An owner must be able to release a pool cleaner's valve unit by hand. The unit's neck passes up through the end of the body, and this nut holds it there.

Datum: the body's end face, distances outward along the neck.

- Neck: thread 44 mm over its crests, 40 mm at the root, 4 mm pitch, three turns from 1 mm. Its own shoulder, 54 mm across, bears on the inside of the body's end wall, which is 2.5 mm thick.
- An O-ring on the neck at 19.6 mm, 41.6 mm across, must not be touched as the nut passes.
- A tube 45.6 mm across enters from 16 mm; a ring 52 mm across rests on the nut at 17 mm.
- The body's end is a split stub 59.6 mm across, reaching back 13.6 mm to a shoulder about 69 mm across. The nut must keep its halves together. Each half has a small pawl reaching 30.45 mm radius.
- Load 100 N; jolts ten times a second must not loosen it.
- Sun and chlorine. Tool cost matters.
- 40,000 a year.

Tool cost rules out an unscrewing core, so the thread is a single turn of 340°. Cavity and core meet on a ramp that follows it, and the mould opens straight. One turn is enough: it overlaps the neck's thread by 1.1 mm, about 140 mm² of flank, and 100 N gives 0.7 MPa.

The thread is 41.8 mm inside, which still catches the 44 mm crests. But it clears the 41.6 mm O-ring by only 0.1 mm a side, and the nut has at least 0.3 mm of side play as it passes, so it could touch an O-ring that is already in place. The O-ring therefore follows the nut: with the tube and the 52 mm ring lifted, it is rolled over the neck's end after the nut is screwed down, and it comes off before the nut does. Its place at 19.6 mm is free then, above the nut's top at 17 mm, and fingers can pinch it out of its groove. An owner who forgets to take it off first can still scuff it, so the instructions must give this order.

The nut has two walls. The inner hub presses on the body's end face. The outer wall, 3 mm thick before its flutes, reaches back over the stub and hoops the halves. Thirty teeth inside it stand at 30.1 mm radius, 0.3 mm off the stub, so the halves can part by 0.6 mm at most before the teeth hold them. They click past the pawls with 0.35 mm of overlap and resist the jolts.

Outside, 30 flutes give wet fingers a grip. They run out at the narrow end, the way the mould draws. The material is ASA, which stands sun.

CAD program (CadQuery, mm):

```python
"""Collar nut. It draws the neck's shoulder up against the body's end wall, and holds the body's halves together there.

z runs outward along the neck. The body's end face, the brief's datum, is at z = 225 (STUB_END).
"""

import math
import cadquery as cq

WALL = 2.5
CORE_DRAFT = 0.6
FACE_CONE = 3  # ring faces that lie along a mould's pull
PLAY = 0.3
COLLAR = [(212, 35.6), (228, 34), (242, 30)]
END_ROUND = 2.5
SLOTS_ROUND, SLOT_W, SLOT_DEPTH = 30, 2.4, 1.4
COLLAR_FLUTES = 219
FLUTE_FLARE = 12
STUB_R = 29.8  # the body's stub, inside the collar nut
THREAD_PITCH, THREAD_CREST, THREAD_FLANK = 4, 1, 23
NECK_THREAD = (226, 20, 22, 3)
NUT_TURN_FROM = 370
NUT_TURN_ARC = 340
NUT_CREST_R = 20.9  # only 0.1 mm a side more than the O-ring on the neck, which therefore goes on after the nut and comes off before it
NUT_WALL = 3
HUB_R = 25
TOOTH_R = 1.2
PAWL_SPAN = (213, 220)
BELL_R, BELL_FROM = 22.8, 241  # the tube's end that plugs over the neck
SHOULDER_AT = 220
SHOULDER_R = 27
RING_AT = COLLAR[-1][0]
STUB_END = SHOULDER_AT + 2 * WALL


def tan(angle):
    return math.tan(math.radians(angle))


ABOUT_Z = cq.Plane(origin=(0, 0, 0), xDir=(0, 0, 1), normal=(0, -1, 0))  # x along, in a round piece's own frame


def radius_at(outline, along):
    """The radius of a three-point outline."""
    arc = cq.Edge.makeThreePointArc(*[cq.Vector(x, y, 0) for x, y in outline])
    centre = arc.arcCenter()
    return centre.y + math.sqrt(arc.radius() ** 2 - (along - centre.x) ** 2)


def round_piece(points):
    """A round piece about z, from points (along, radius)."""
    return cq.Workplane(ABOUT_Z).polyline(points).close().revolve(360, (0, 0, 0), (1, 0, 0))


def along_thread(thread, section, start, arc):
    """A section (radius, height over the thread's middle), swept along a thread's helix about z from the angle start."""
    helix = cq.Wire.makeHelix(THREAD_PITCH, THREAD_PITCH * arc / 360, thread[1])
    return (
        cq.Workplane("XZ")
        .polyline(section)
        .close()
        .sweep(helix, isFrenet=True)
        .rotate((0, 0, 0), (0, 0, 1), start)
        .translate((0, 0, thread[0] + THREAD_PITCH * start / 360))
    )


def thread_half(thread, radius):
    """Half the thickness of an outside thread."""
    return THREAD_CREST / 2 + (thread[2] - radius) * tan(THREAD_FLANK)


def bulge(outline):
    """The nut's outer form about z, with its outer end rounded."""
    profile = (
        cq.Sketch()
        .arc(*outline)
        .segment((outline[-1][0], 0))
        .segment((outline[0][0], 0))
        .close()
        .assemble()
        .vertices(">X and (not <Y)")
        .fillet(END_ROUND)
        .reset()
    )
    return cq.Workplane(ABOUT_Z).placeSketch(profile).revolve(360, (0, 0, 0), (1, 0, 0))


def flutes(outline, first):
    """Finger grooves of even depth all round, from first to the outline's end."""
    floor, mouth, last = SLOT_W / 2 - SLOT_DEPTH * tan(FLUTE_FLARE), SLOT_W / 2 + SLOT_DEPTH * tan(FLUTE_FLARE), outline[-1][0] + 0.5
    section = [(-SLOT_DEPTH, -floor), (SLOT_DEPTH, -mouth), (SLOT_DEPTH, mouth), (-SLOT_DEPTH, floor)]
    flute = cq.Solid.makeLoft([
        cq.Wire.makePolygon([cq.Vector(radius_at(outline, along) + x, y, along) for x, y in section], close=True)
        for along in (first, (first + last) / 2, last)
    ])
    return cq.Compound.makeCompound(
        [flute.rotate(cq.Vector(0, 0, 0), cq.Vector(0, 0, 1), 360 * k / SLOTS_ROUND) for k in range(SLOTS_ROUND)]
    )


def nut_hollow():
    """The room between the collar nut's hub and its fluted wall, less the teeth."""
    first, top = COLLAR[0][0] - 1, RING_AT - WALL
    foot = STUB_END + (SHOULDER_R - HUB_R) * tan(FACE_CONE)
    start, middle, end = [(along, radius_at(COLLAR, along) - NUT_WALL) for along in (first, COLLAR[1][0], top)]
    room = (
        cq.Workplane(ABOUT_Z)
        .moveTo(*start)
        .threePointArc(middle, end)
        .lineTo(top, HUB_R + PLAY)
        .lineTo(foot, HUB_R)
        .lineTo(foot + HUB_R * tan(FACE_CONE), 0)
        .lineTo(first, 0)
        .close()
        .revolve(360, (0, 0, 0), (1, 0, 0))
    )
    teeth = (
        cq.Workplane("XY", origin=(0, 0, PAWL_SPAN[0]))
        .polarArray(STUB_R + PLAY + 2 * TOOTH_R, 0, 360, SLOTS_ROUND)
        .slot2D(4 * TOOTH_R, 2 * TOOTH_R)
        .extrude(top - PAWL_SPAN[0], taper=-CORE_DRAFT)
    )
    return room.cut(teeth)


inner, mouth = NECK_THREAD[2] + PLAY, BELL_R + PLAY
bore = round_piece([(STUB_END - 1, 0), (STUB_END - 1, inner + 0.8), (STUB_END + 1, inner + 0.06), (NECK_THREAD[0] + THREAD_PITCH, inner), (BELL_FROM - 2, inner + 0.1),
                    (BELL_FROM - 1, mouth), (RING_AT + 1, mouth + 0.1), (RING_AT + 1, 0)])
tip, root = (thread_half(NECK_THREAD, radius) for radius in (NUT_CREST_R, inner + 0.2))  # the upper flank bears on the neck's thread, the lower has play
thread = along_thread(NECK_THREAD, [(NUT_CREST_R, tip + PLAY - THREAD_PITCH), (inner + 0.2, root + PLAY - THREAD_PITCH), (inner + 0.2, -root), (NUT_CREST_R, -tip)],
                      NUT_TURN_FROM, NUT_TURN_ARC)

result = bulge(COLLAR).cut(nut_hollow()).cut(flutes(COLLAR, COLLAR_FLUTES)).cut(bore).union(thread)
```
